Torque from a robot joint's reducer passes through this piece into the next link: 140 N·m lasting and about 215 in a brake stop. Heights count from the reducer's output face, positive toward the motor. The reducer's ring is 85 mm across and takes sixteen M4 on a 77 mm circle. The link's socket has a 100 mm H7 bore, 98 mm over its last 4 mm, with its floor at −14 and its lip ending at 2.3. Sixteen M5 enter it radially at −3.5, midway between the M4, and a 3 mm pin in line with one M4 stands 3 mm out of its floor at 45.5 mm radius. The housing starts at 3, and its rubber seal runs on a 95 mm diameter from 3.5 to 7.5. In the middle sit a 35 mm shaft seal from −4 to 0, a cable tube with 18 mm bore and a 21.5 mm foot from −11 up, and a 26 mm cable bush. The joint must keep grease in and splashes out; 3,000 are needed a year.

Every interface is round and shares one axis, so the piece is turned from 6061-T6 bar and then drilled. It is hard anodised because the housing's seal rubs on the 95 mm hub.

The 85 mm recess centres the reducer's ring. Sixteen M4 pass through a 6 mm floor with their heads sunk in 8 mm counterbores. In a brake stop each carries 215 / 0.0385 / 16 = 350 N by friction.

The spigot fills the socket down to its floor. Its blind M5 threads lie between the M4 holes, so the two rings can share the same depth. The tip is 2 mm smaller and holds an O-ring, which therefore passes the socket's screw holes without touching them. A 3.1 mm hole takes the pin.

The centre steps down from the shaft seal's seat to the tube's press seat. On the far side a 2 mm deep pocket takes the cable bush.

CAD program (build123d, mm):

```python
"""Large output flange. z = 0 is the housing's mouth, 3 mm above the reducer's output face: a height in the brief is z + 3."""

import math
from functools import cache
from build123d import *

LEAD = 0.5  # lead-in chamfer
SEAM_PLAY = 0.02
RUN = 0.05  # running play, a side
PITCH = {2: 0.4, 3: 0.5, 4: 0.7, 5: 0.8, 6: 1, 8: 1.25}
CLEAR = {2: 2.4, 3: 3.4, 4: 4.5, 5: 5.5, 8: 9}
COUNTERBORE = {2: 4.4, 3: 6.5, 4: 8}
GROOVE_WIDTH = 2
GROOVE_DEPTH = 1.15
GROOVE_LAND = 1.5
GLAND_STEP, GLAND_LENGTH, GLAND_LEAD = 1, 4, 2.8  # the O-ring rides on the spigot's thinner end, clears the screw holes and enters its bore on a 20 degree cone
BAND_THICK = 1.2
SEAM_GAP = 0.7
SPIGOT_PAST = 6
HEAD_POCKET_FLOOR = 0.1
PIN_OUT = 3
PIN_HOLE = 3.1
SPLINE_Z = -3
FLANGE_FLOOR = 6
STATOR_GROOVE = 0.6
SEAL_WIDTH = 4
BEARING_WIDTH = 7
SHIELD_THICK = 9
SNAP_ROOM = 2.5
TRACK_STEP = 0.2  # on diameter: the front bearing passes the motor seal's track without touching it
ENCODER_ROOM = 11.5
DECK_THICK = 6
DECK_BOSS = 4
BOARD_THICK = 1.6
TUBE_BEARING_WIDTH = 4
BUSH_WALL = 4
BUSH_SEAT = 2
RING_BACK = 1
MAGNET_THICK = 0.6
AIR_GAP = 0.5
RING_TRAVEL = 0.8
HEAD_HIGH = 3.5
MOTOR_HEAD_HIGH = 8.8


def joint_sizes(**sizes):
    """A joint's table of sizes, with the heights of its stack. z runs from the housing's mouth to the cap, x toward the port."""
    j = type("Joint", (), sizes)
    j.reach, j.spigot, j.lip_r = j.shoulder + j.band, j.band + SPIGOT_PAST, j.r - BAND_THICK
    j.gland_d, j.screw_z, j.head_r = j.spigot_d - 2 * GLAND_STEP, j.head_seat / 2 + HEAD_POCKET_FLOOR - j.band, j.lip_r - j.head_deep
    j.pin_r = j.gland_d / 2 - 3.5
    j.spline_top = SPLINE_Z + j.spline_thick
    j.carrier_z = j.brim_z + j.brim_thick
    j.ledge_z = j.carrier_z + j.carrier_flange
    j.ledge_top = j.ledge_z + j.ledge_thick
    j.seal_z = j.front_z - SNAP_ROOM - LEAD - SEAL_WIDTH
    j.front_top = j.front_z + BEARING_WIDTH
    j.stack_z = j.front_top + SNAP_ROOM + 1 + j.end_turn
    j.shield_z = j.stack_z + j.stack + j.end_turn + 1
    j.brake_z = j.shield_z + SHIELD_THICK
    j.brake_top = j.brake_z + j.brake_thick
    j.deck_z = j.brake_top + ENCODER_ROOM
    j.deck_top = j.deck_z + DECK_THICK
    j.ring_top, j.motor_ring_top = j.deck_z - HEAD_HIGH - AIR_GAP, j.deck_z - MOTOR_HEAD_HIGH - AIR_GAP
    j.ring_z = j.ring_top - MAGNET_THICK - RING_BACK
    j.shaft_top = j.ring_z - RING_TRAVEL
    j.board_z = j.deck_top + DECK_BOSS
    j.board_top = j.board_z + BOARD_THICK
    j.boss_z = j.board_top + j.cap_pillar
    j.tube_z, j.tube_top, j.tube_seat_d, j.tube_foot_d = BUSH_SEAT + 1 - j.spigot, j.deck_z + TUBE_BEARING_WIDTH, j.tube_bore + 2, j.tube_d - 0.5
    j.shield_d, j.flats, j.neck_d, j.ring_bore = j.stator_d + 1, j.nose_d + 1, j.tube_bore + 4, j.tube_d - 0.2
    j.track_d = j.journal_d - TRACK_STEP
    j.barrel_d = j.carrier_d - 0.4  # clear of the housing: the reducer alone centres the stator carrier
    j.point_deep = (j.barrel_d - j.stator_d) / 2 + STATOR_GROOVE
    j.deck_r, j.room_r = j.carrier_d / 2 + 2, j.brake_d / 2 - 2
    return j


LARGE = joint_sizes(
    name="Large", r=60, port_z=68, shoulder=69, band=11, top=152, rim=107.5, blend=(66, 65), cap_r=58, panel_r=41.5,
    wall=4, link_wall=5, link_bore=70, spigot_d=100, seat_d=84, seam_screws=16, seam_head="ISO4762", seam_d=5, seam_screw=12, head_seat=8.8, head_deep=5.5,  # seam
    gear_size=25, screw=4, gear_d=110, gear_pcd=102, gear_screws=12, race_d=88, spline_d=85, spline_pcd=77, spline_screws=16, spline_ring=66, cup_d=64, spline_thick=10,  # reducer
    race_z=9.5, brim_z=28, brim_thick=3, gear_ring=93, gear_screw=35, flange_screw=25, hub_d=95, hub_seal_d=112, hub_seal=4,
    carrier_d=93, carrier_flange=5, pilot=1.4, ledge_thick=9, front_z=25.5, bearing="6807", journal_d=35, inner_ring_d=38.8, bearing_d=47, seal_d=42,
    stator_d=85, stator_fit=0.1, press=0.04, rotor_d=55, rotor_bore=38, stack=28, end_turn=5.5, lead_r=38, lead_hole=8,  # motor
    shield_thread=6.5, shield_core=8,  # the end shield's radial holes
    drive_d=32, nose_d=28, nose_seal_d=35, shaft_bore=24, tube_d=22, tube_bore=18, tube_bearing="6704", tube_race_d=22.4, tube_bearing_d=27, motor_ring_d=58, output_ring_d=40,
    brake_d=90, brake_thick=16, disc_d=66, brake_screw=16, pillar_r=38, cap_pillar=20, board_r=50, board_flat=42, window=20, pad_at=21, pad=(12, 38),
    tube_socket=(-23, 2), port_socket=(2, -21), motor_socket=(35.5, 1.5), thin_socket=(-17, 17), wrist_socket=(-18, -15), socket_r=37)  # on the board
DOWN = (Align.CENTER, Align.CENTER, Align.MAX)


def polar(r, angle, z=0):
    return Vector(r * math.cos(math.radians(angle)), r * math.sin(math.radians(angle)), z)


def spaced(count):
    """Angles of a screw ring that straddles the axes."""
    return [360 / count * (k + 0.5) for k in range(count)]


def axial(r, z, angles, way=1):
    return [Plane(polar(r, a, z), polar(1, a), (0, 0, way)).location for a in angles]


def radial(r, z, angles):
    return [Plane(polar(r, a, z), (0, 0, 1), polar(1, a)).location for a in angles]


def chamfered(corners):
    """Corners (r, z), or (r, z, chamfer), as plain points."""
    points = []
    for k, (r, z, *size) in enumerate(corners):
        for other in (corners[k - 1], corners[(k + 1) % len(corners)]) if size else [None]:
            share = size[0] / math.dist((r, z), other[:2]) if size else 0
            points.append((r + (other[0] - r) * share, z + (other[1] - z) * share) if size else (r, z))
    return points


def half_section(corners, plane=Plane.XZ):
    with BuildSketch(plane) as sketch:
        with BuildLine():
            Polyline(*chamfered(corners), close=True)
        make_face()
    return sketch.sketch


def turn_about(plane, corners, mode=Mode.ADD):
    revolve(half_section(corners, Plane(plane.origin, plane.x_dir, -plane.y_dir)), Axis(plane.origin, plane.z_dir), mode=mode)


def drill(places, d, depth):
    with Locations(*places):
        Cylinder(d / 2, depth, align=DOWN, mode=Mode.SUBTRACT)


def tap_blind(places, d, depth, core=None):
    """The core hole goes three pitches deeper than the thread, unless its depth is given."""
    drill(places, d, depth)
    drill(places, d - PITCH[d], core or depth + 3 * PITCH[d])


def seam_screws(j, plane, r):
    return [plane.location * at for at in radial(r, j.screw_z, spaced(j.seam_screws))]


def seam_pin(j, plane, way=1):
    return [plane.location * at for at in axial(j.pin_r, -j.spigot, [90], way)]


def spigot_outside(j):
    """From the tip: the O-ring's end, then the seat of the lip."""
    end, z = j.gland_d / 2 - RUN, GLAND_LENGTH + GLAND_LEAD + LEAD - j.spigot
    return [(end - LEAD, -j.spigot), (end, LEAD - j.spigot), (end, z - GLAND_STEP), ((j.spigot_d - SEAM_PLAY) / 2, z)]


def seam_thread(j):
    return j.seam_screw + 1.5 * PITCH[j.seam_d] - (j.head_r - j.spigot_d / 2)


def seam_spigot(j, plane):
    """What the inner half of a seam carries: an O-ring groove, blind radial threads and a hole for the pin"""
    r, z = j.gland_d / 2, GROOVE_LAND - j.spigot
    turn_about(plane, [(r - GROOVE_DEPTH, z), (r + 1, z), (r + 1, z + GROOVE_WIDTH), (r - GROOVE_DEPTH, z + GROOVE_WIDTH)], Mode.SUBTRACT)
    tap_blind(seam_screws(j, plane, j.spigot_d / 2), j.seam_d, seam_thread(j))
    drill(seam_pin(j, plane, -1), PIN_HOLE, PIN_OUT + 1)


def flange_section(j):
    hub_top, seal_floor, bush, bush_floor = j.hub_seal + 1, SPLINE_Z - SEAL_WIDTH, j.tube_bore / 2 + BUSH_WALL, BUSH_SEAT - j.spigot
    return [(j.tube_bore / 2, bush_floor, 0.3), (bush, bush_floor), (bush, -j.spigot, LEAD), *spigot_outside(j), ((j.spigot_d - SEAM_PLAY) / 2, -SEAM_GAP), (j.hub_d / 2, -SEAM_GAP), (j.hub_d / 2, hub_top, LEAD),
            (j.spline_d / 2, hub_top, LEAD), (j.spline_d / 2, SPLINE_Z), (j.nose_seal_d / 2, SPLINE_Z, LEAD), (j.nose_seal_d / 2, seal_floor),
            (j.tube_foot_d / 2, seal_floor, LEAD), (j.tube_foot_d / 2, j.tube_z), (j.tube_bore / 2, j.tube_z)]


def spline_holes(j, z):
    """In the large joints they lie between the seam's screws."""
    return axial(j.spline_pcd / 2, z, [360 / j.spline_screws * k for k in range(j.spline_screws)], -1)


@cache
def output_flange(j):
    with BuildPart() as part:
        revolve(half_section(flange_section(j)), Axis.Z)
        drill(spline_holes(j, -j.spigot), CLEAR[j.screw], j.spigot)
        drill(spline_holes(j, -j.spigot), COUNTERBORE[j.screw], j.spigot + SPLINE_Z - FLANGE_FLOOR)
        seam_spigot(j, Plane.XY)
    return part.part


result = output_flange(LARGE)
```
